- Outer skin of one leaf of a robot's upper compartment door, continuing the body's shape. 150 a year.
- Datum: x backward from the drive axle, y right of the centre plane, z from the floor.
- Body surface at z = 621: nose x = -244, half width 210. At z = 927: nose -220, half width 202. In plan the nose has a 700 mm radius and the corner 100 mm.
- Opening: from the centre plane round the corner to a vertical cut at 45°, where x + y = 70 at z = 621 and 75 at z = 910. Its top is at 929, falling to 910 at the outer corner with a 50 mm radius.
- Gaps of 2 mm to the other leaf and the panels.
- A band joins below, at z = 621. Its lap is bonded to the leaf's inner face up to z = 633.
- Fixed to its inner face: an upright tube, y = 28 to 58; ribs at z = 634 and 846; a hinge carrier at z = 893 to 922. They take the 100 N hand pull.
- Visible and often touched.

The frame behind carries the loads, so this skin needs only shape, surface and enough stiffness between its bonds. Thermoformed 3 mm ABS gives that, and at 150 a year a forming tool costs far less than an injection mould for a panel that wraps round a corner.

The leaf follows the body's surface exactly. It starts 1 mm from the centre plane, half of the gap between the leaves, and runs round the corner to about x = -140. The wrap stiffens the sheet along its outer side.

All edges are trimmed after forming. The outer and top edges are drawn in 2 mm from the opening and cut along the 45° direction. The lower edge is straight at z = 621, where the band meets it.

There are no bosses or holes. Forming a sheet over a one-sided tool can't make bosses, so the frame is bonded to the plain inner face. Paint matches the leaf to the body.

The model, in CadQuery:

```python
"""Upper right door."""

from math import asin, cos, pi, radians, sin
import cadquery as cq

FRONT, REAR = -1, 1
FAR = 400
BODY = dict(z=(263, 1107), nose=(-273, -205), tail=(226, 202), half=(220, 197), radii=(700, 100, 45, 1500))
WALL = 3
DOOR_GAP = 2
DOOR_SLANT = 45  # the door edges are cut at this angle to the side
DOOR_EDGE = [(45, 240, 0), (53, 910, 50), (-70, 929, 400), (-200, 929, 0)]  # across that direction, and z
BAND_Z = (573, 621)
CAP_LINE = 1073


def at_height(skin, z):
    low, high = skin["z"]
    f = (z - low) / (high - low)
    return [a + (b - a) * f for a, b in (skin["nose"], skin["tail"], skin["half"])]


def end_of(skin, z, way, inset=0):
    """Tip, half width, crown radius, corner radius, and the angle at which the two meet, of the nose or the tail."""
    nose, tail, half = at_height(skin, z)
    crown, corner = skin["radii"][:2] if way == FRONT else skin["radii"][:1:-1]
    return (nose if way == FRONT else tail) - way * inset, half - inset, crown - inset, corner - inset, asin((half - corner) / (crown - corner))


def round_end(skin, z, way, angle, inset=0):
    """The point of the nose or tail whose normal makes that angle with the x axis."""
    tip, _, crown, corner, meet = end_of(skin, z, way, inset)
    a = min(angle, meet)
    return tip - way * (crown - (crown - corner) * cos(a) - corner * cos(angle)), (crown - corner) * sin(a) + corner * sin(angle)


def plan(skin, z, inset=0):
    """The skin's outline at a height, drawn in by inset."""
    ends = []
    for way in (FRONT, REAR):
        meet = end_of(skin, z, way, inset)[4]
        ends.append([round_end(skin, z, way, a, inset) for a in (0, meet, pi / 4, pi / 2)])
    (nose, nose_joint, nose_mid, nose_side), (tail, tail_joint, tail_mid, tail_side) = ends

    def across(p):
        return p[0], -p[1]

    return (
        cq.Workplane("XY", origin=(0, 0, z))
        .moveTo(*across(nose_joint))
        .threePointArc(nose, nose_joint)
        .threePointArc(nose_mid, nose_side)
        .lineTo(*tail_side)
        .threePointArc(tail_mid, tail_joint)
        .threePointArc(tail, across(tail_joint))
        .threePointArc(across(tail_mid), across(tail_side))
        .lineTo(*across(nose_side))
        .threePointArc(across(nose_mid), across(nose_joint))
        .close()
        .val()
    )


def hull(skin, inset=0):
    low, high = skin["z"]
    outlines = [plan(skin, z, inset) for z in (low - 50, high + 50)]
    return cq.Workplane(obj=cq.Solid.makeLoft(outlines, True))


def layer(skin, outer=0, inner=WALL):
    return hull(skin, outer).cut(hull(skin, inner))


SLANT = radians(DOOR_SLANT)
DOOR_VIEW = cq.Plane((0, 0, 0), (cos(SLANT), -sin(SLANT), 0), (-sin(SLANT), -cos(SLANT), 0))


def door_blank():
    """The door opening less the gap all round, carried out through the side."""
    corners = [c[:2] for c in DOOR_EDGE] + [(DOOR_EDGE[-1][0], DOOR_EDGE[0][1])]
    blank = cq.Workplane(DOOR_VIEW).polyline(corners).close().offset2D(-DOOR_GAP, "intersection").extrude(FAR)
    for u, v, radius in DOOR_EDGE:
        if radius:
            middle = DOOR_VIEW.toWorldCoords((u, v, FAR / 2)).toTuple()
            blank = blank.edges(cq.selectors.NearestToPointSelector(middle)).fillet(radius - DOOR_GAP)
    return blank


def leaf(skin, z):
    """A left door leaf between two heights."""
    side = (
        cq.Workplane("XY")
        .box(FAR, FAR - DOOR_GAP / 2, z[1] - z[0], centered=False)
        .translate((-FAR, -FAR, z[0]))
    )
    return layer(skin).intersect(side).intersect(door_blank())


piece = leaf(BODY, (BAND_Z[1], CAP_LINE))

result = piece.mirror("XZ")
```
